This pawl lets a charging wheel turn a breaker's camshaft, and lets go once the springs are charged. It rides on a crank on the camshaft. 500 a year.

Coordinates in mm: origin on the camshaft, x along the driving tooth face, y ahead in the sense of turning.

- Ratchet: 30 teeth with radial faces, tips at 44 mm, roots at 40 mm. It pushes with up to 135 N m, or 3.2 kN at 42 mm.
- Pivot: 9.95 mm stud at 46.0/44.5, with 8.2 mm between collar and circlip.
- Fixed lifter: a disc 45 mm in diameter, in the pawl's plane, 97.7 mm from the camshaft. When charged, it stands 82.5° ahead of the x axis and must hold the pawl clear of all teeth.
- Return spring, 4 N, 41 mm between its ends. It starts from a post at 20.0/47.0 on the far side of the crank's plate, whose edge lies 13 mm outside the line from camshaft to pivot.

The pawl works as a strut between tooth and pivot. The tooth's thrust passes 4 mm inside the pivot, so it draws the tip deeper into the gap instead of throwing it out.

To let go, a second arm reaches forward to a round heel of 6 mm radius. The lifter presses the heel inward by about 5 mm and turns the pawl 7.5°. The tip then stands at 46 mm, 2 mm clear of the teeth.

The spring's post sits in a 6 mm hole at 49/18. There it passes outside the crank's plate, and the spring pulls the tip inward with a lever of about 17 mm.

I cut the outline by laser from 8 mm plate. Rolled plate can be more than 0.2 mm over its size, so the faces are ground to 8 mm at most, which leaves the pawl at least 0.2 mm of play on the stud. About 3 mm of tooth face carries the load: 3200 / (3 × 8) = 133 MPa on an edge that also clicks over the teeth. So the steel is 16MnCr5, case-hardened for a hard skin over a tough core.

The part in build123d (millimetres):

```python
"""Drive pawl. Past dead centre the springs pull it off its tooth and run its heel under the lifter: motor and hand lever then turn the wheel idle."""

import math
from build123d import *

O = (0, 0)


def polar(centre, radius, angle):
    return centre[0] + radius * math.cos(math.radians(angle)), centre[1] + radius * math.sin(math.radians(angle))


def heading(a, b):
    return math.degrees(math.atan2(b[1] - a[1], b[0] - a[0]))


PAWL_T = 8
DRIVE_R = 44
DRIVE_ROOT_R = 40
DRIVE_STUD_D = 10
DRIVE_PIVOT, DRIVE_HEEL, DRIVE_HEEL_R, DRIVE_TAIL = polar(O, 64, 44), polar(O, 74, 78), 6, (49, 18)
POST_D = 6
X, Y, Z = Vector(1, 0, 0), Vector(0, 1, 0), Vector(0, 0, 1)
CUT = Mode.SUBTRACT


def outline(*corners):
    """A face in the XY plane through corners (u, v) or (u, v, radius)."""
    if sum(a[0] * b[1] - a[1] * b[0] for a, b in zip(corners, corners[1:] + corners[:1])) < 0:
        corners = corners[::-1]
    points, runs = [Vector(c[0], c[1]) for c in corners], []
    for k, (corner, p) in enumerate(zip(corners, points)):
        if len(corner) == 2:
            runs.append([p])
            continue
        a, b = (points[k - 1] - p).normalized(), (points[(k + 1) % len(points)] - p).normalized()
        half = math.acos(a.dot(b)) / 2
        leg, sag = corner[2] / math.tan(half), corner[2] / math.sin(half) - corner[2]
        runs.append([p + a * leg, p + (a + b).normalized() * sag, p + b * leg])
    edges = []
    for run, following in zip(runs, runs[1:] + runs[:1]):
        if len(run) == 3:
            edges.append(Edge.make_three_point_arc(*run))
        if (following[0] - run[-1]).length > 1e-6:
            edges.append(Edge.make_line(run[-1], following[0]))
    return Face(Wire(edges))


def prism(face, axis, start, end, mode=Mode.ADD):
    """Extrudes a face along an axis; its (u, v) are the other two coordinates in the order x, y, z."""
    plane, way = {"x": (Plane.YZ.offset(start), X), "y": (Plane.XZ.offset(-start), Y), "z": (Plane.XY.offset(start), Z)}[axis]
    extrude(plane * face, amount=end - start, dir=way, mode=mode)


def rounds(d, axis, start, end, *places, mode=Mode.ADD):
    """Cylinders along an axis, at places given by the other two coordinates."""
    k, turn = {"x": (0, (0, 90, 0)), "y": (1, (90, 0, 0)), "z": (2, (0, 0, 0))}[axis]
    with Locations(*[(*p[:k], (start + end) / 2, *p[k:]) for p in places or [O]]):
        Cylinder(d / 2, abs(end - start), rotation=turn, mode=mode)


def holes(d, axis, start, end, *places):
    rounds(d, axis, start, end, *places, mode=CUT)


def lever_arm(hub_r, length, eye_r, thickness):
    lean = 90 - math.degrees(math.asin((hub_r - eye_r) / length))
    eye, half = (length, 0), thickness / 2
    a, b, c, d = polar(O, hub_r, lean), polar(O, hub_r, -lean), polar(eye, eye_r, -lean), polar(eye, eye_r, lean)
    edges = [Edge.make_three_point_arc(a, (-hub_r, 0), b), Edge.make_line(b, c), Edge.make_three_point_arc(c, (length + eye_r, 0), d), Edge.make_line(d, a)]
    prism(Face(Wire(edges)), "z", -half, half)


def cutter_radii(radius):
    """Rounds the inside corners of an outline that is cut along z."""
    fillet(edges().filter_by(Axis.Z).filter_by(lambda edge: edge.is_interior), radius)


half = PAWL_T / 2
with BuildPart() as heel:
    lever_arm(9, math.dist(DRIVE_PIVOT, DRIVE_HEEL), DRIVE_HEEL_R, PAWL_T)
with BuildPart() as pawl:
    prism(outline((DRIVE_ROOT_R + 0.15, 0.05, 0.5), (DRIVE_R + 2, 0.05), (56, 13, 10), (53, 45), (39, 44), (44, 10, 8)), "z", -half, half)
    add(Pos(*DRIVE_PIVOT) * Rot(0, 0, heading(DRIVE_PIVOT, DRIVE_HEEL)) * heel.part)
    cutter_radii(3)
    holes(DRIVE_STUD_D, "z", -half, half, DRIVE_PIVOT)
    holes(POST_D, "z", -half, half, DRIVE_TAIL)

result = pawl.part
```
